A 100 A switch blade swings down into this contact and out again, three poles to a switch, so 9,000 contacts a year.

Datum: the contact's centre, on the face of the copper strap it is bolted to. The blade is 3 thick and silvered. Closed, its near edge is 24 above the datum face and it covers 9 each way along its length; it enters from above. An M5 bolt to the strap stands 27 from the centre, along the blade's direction.

An insulating deck 4.5 thick lies 1.5 above the strap face, with an opening 28.8 x 18.6 round the centre. Inside it, fibre cheeks leave 25.4 across the blade.

The blade should be gripped with 20 to 40 N on each side. A separate steel hairpin supplies about 24 N of that from outside. The contact runs hot and must not relax.

Plain copper would lose its grip when hot, so I use CuCr1Zr, 1.5 thick. At 9,000 a year it is blanked and formed on a multi-slide, then silvered.

It is one piece: a flat foot with two wings. The foot, 19 wide, fills the 1.5 between strap and deck and runs out to a 5.5 hole for the bolt. Its 28.5 mm² carries 3.5 A/mm².

The wings are 18 long, to match the blade's cover. They rise from the foot's edges, lean inward at 50°, then run parallel 3 mm apart up to 31.5, which takes in the blade's near edge at 24. The last 4 mm flare out to guide the blade. At the bottom bends the piece is 25 across, just inside the cheeks.

The wings are formed 0.4° tight. With the hairpin that gives about 32 N a side.

The part in CadQuery (millimetres):

```python
"""Fixed contact."""

from math import cos, hypot, radians, sin, tan
import cadquery as cq

M5_CLEAR = 5.5
BAR_T = 3
CLIP_T, CLIP_L, CLIP_FOOT, CLIP_WAIST, CLIP_SLOPE, CLIP_TAIL = 1.5, 18, 19, 31.5, 50, 27

half, low, high = CLIP_FOOT / 2, -CLIP_L / 2, CLIP_TAIL + 7

mid = CLIP_T / 2
corner = half + 1.5 * CLIP_T * tan(radians(90 - CLIP_SLOPE / 2))
waist = BAR_T / 2 + mid

# Middle line of the right wing, and its heading before and after each point
wing = [
    (corner, mid),
    (waist, mid + (corner - waist) * tan(radians(CLIP_SLOPE))),
    (waist, CLIP_WAIST),
    (waist + 4 * cos(radians(60)), CLIP_WAIST + 4 * sin(radians(60))),
]
headings = [0, 180 - CLIP_SLOPE, 90, 60, 60]


def offset_wing(distance):
    """Wing line moved sideways, towards the middle of the clip if positive."""
    points = []
    for (x, z), a, b in zip(wing, headings, headings[1:]):
        miter = distance / cos(radians(b - a) / 2)
        angle = radians(a + b) / 2
        points.append((x - miter * sin(angle), z + miter * cos(angle)))
    return points


def bends(points):
    """Picks the edges across the strip at the points, on both wings."""
    return lambda e: any(
        hypot(abs(e.Center().x) - x, e.Center().z - z) < 0.01 for x, z in points
    )


inner, outer = offset_wing(mid), offset_wing(-mid)
right = outer + inner[::-1]
left = [(-x, z) for x, z in reversed(right)]

# Pair of wings, bent from one strip
wings = (
    cq.Workplane("XZ", origin=(0, CLIP_L / 2, 0))
    .polyline(right + left)
    .close()
    .extrude(CLIP_L)
)
wings = wings.edges("|Y").filter(bends([inner[0], outer[1], outer[2]])).fillet(CLIP_T)
wings = wings.edges("|Y").filter(bends([outer[0], inner[1], inner[2]])).fillet(2 * CLIP_T)

# Copper foot with its screw hole
foot = (
    cq.Workplane("XY")
    .moveTo(0, (low + high) / 2)
    .rect(CLIP_FOOT, high - low)
    .moveTo(0, CLIP_TAIL)
    .circle(M5_CLEAR / 2)
    .extrude(CLIP_T)
)

result = foot.union(wings)
```
